A two-wheeled rover drags a tail made of two upright plates. This part joins the plates to the rear panel of its frame. Measures run rearward from the panel's outer face and up from the axle.

- Panel: an upright groove 15.1 mm wide and 1 mm deep. Two M4 screws come through it at heights ±7 mm, standing 7 mm out of the groove's floor.
- Plates: inner faces 15 mm apart. Each has M3 screws at (7, 0), (17, 0) and (17, -7), which reach 5 mm past its inner face.
- Worst load: 100 N sideways from a tether, 87 mm behind the panel and 61 mm below the axle.
- It must not work loose or turn in use.
- Two a year.

The side pull sets the design. It bends the joint by 100 × 87 = 8.7 N m and twists it by 6.1 N m.

A solid block of 6061 fills the 15 mm between the plates and stands 1 mm deep in the groove. The groove is 0.1 mm wider than the block, so its walls, along 24 mm of height, stop it only after a turn of 0.1 / 24 rad, or 0.24°. Up to there the grip of the M4 screws must hold it. The twist puts 6.1 / 0.014 = 436 N across the joint at each screw, and the pull itself 50 N more. Screws of class 8.8, tightened to 3 N m, press with about 3 / (0.2 × 0.004) = 3750 N each, which at a friction of 0.15 holds 560 N. For the bending, the block tips on its edge, 7.5 mm from the screws. That adds 8.7 / 0.0075 / 2 = 580 N to each M4, which they carry easily. Their threads are 9 mm deep, so the screws never bottom. A thread locker that can be undone keeps these and the plate screws from working loose.

The block is 23 mm long, enough to surround all three plate screws. Their M3 holes are tapped right through and serve both plates, whose screws leave 5 mm between their ends. The profile and these holes are milled from both sides, and the two M4 threads are cut in a jig.

The part in build123d (millimetres):

```python
"""Tail root. y runs rearward from the groove's floor, 1 mm in front of the panel's outer face, and z up from the axle's height.
FRAME_BACK and TAIL_BOLTS are measured from the axle."""

from build123d import *

FRAME_BACK = 61
TAIL_GAP = 15
TAIL_BOLTS = [(68, 0), (78, 0), (78, -7)]
ROOT_L, ROOT_H, ROOT_SUNK, ROOT_BOLT_PITCH, ROOT_CORNER = 23, 24, 1, 14, 3
ROOT_Y = FRAME_BACK - ROOT_SUNK
THREADS = {2: (0.4, 2.4, 3.8, 1.5), 2.5: (0.45, 2.9, 4.5, 2), 3: (0.5, 3.4, 5.5, 2.5), 4: (0.7, 4.5, 7, 3)}


def tap_drill(size):
    return size - THREADS[size][0]


def drilled_depth(size, depth):
    """How deep a blind hole is drilled for that depth of thread."""
    return depth + 2 * THREADS[size][0]


def outline(corners):
    """A face through corners (u, v) or (u, v, radius)."""
    with BuildSketch(mode=Mode.PRIVATE) as sketch:
        with BuildLine():
            Polyline(*[c[:2] for c in corners], close=True)
        make_face()
        for u, v, *radius in corners:
            if radius:
                fillet(sketch.vertices().sort_by_distance((u, v))[0], radius[0])
    return sketch.sketch.face()


def half_section(points):
    """The section of a turned piece through (r, z), or (r, z, R) where an arc leads there."""
    with BuildSketch(Plane.XZ, mode=Mode.PRIVATE) as sketch:
        with BuildLine():
            for a, b in zip(points, points[1:] + points[:1]):
                RadiusArc(a[:2], b[:2], b[2]) if len(b) == 3 else Line(a[:2], b[:2])
        make_face()
    return sketch.sketch.face()


def blind_thread(size, depth):
    """A tapped hole that goes down from z = 0, to be subtracted."""
    return Solid.revolve(half_section([(0, 0), (size / 2, 0), (size / 2, -depth), (tap_drill(size) / 2, -depth),
                                       (tap_drill(size) / 2, -drilled_depth(size, depth)), (0, -drilled_depth(size, depth))]), 360, Axis.Z)


def facing_front(y, spots):
    """Places (x, z) on a face at y that looks forward."""
    return [Location((x, y, z), (90, 0, 0)) for x, z in spots]


ROOT_BOLTS = [(0, s * ROOT_BOLT_PITCH / 2) for s in (-1, 1)]
ROOT_OUTLINE = [(0, -ROOT_H / 2), (ROOT_L, -ROOT_H / 2, ROOT_CORNER), (ROOT_L, ROOT_H / 2 - 6, ROOT_CORNER), (ROOT_L - 8, ROOT_H / 2, ROOT_CORNER), (0, ROOT_H / 2)]
ROOT_HOLES = [(y - ROOT_Y, z) for y, z in TAIL_BOLTS]
ROOT_THREAD_L = 9

with BuildPart() as root:
    with BuildSketch(Plane.YZ):
        add(outline(ROOT_OUTLINE))
        with Locations(*ROOT_HOLES):
            Circle(3 / 2, mode=Mode.SUBTRACT)
    extrude(amount=TAIL_GAP / 2, both=True)
    with Locations(*facing_front(0, ROOT_BOLTS)):
        add(blind_thread(4, ROOT_THREAD_L), mode=Mode.SUBTRACT)

result = root.part
```
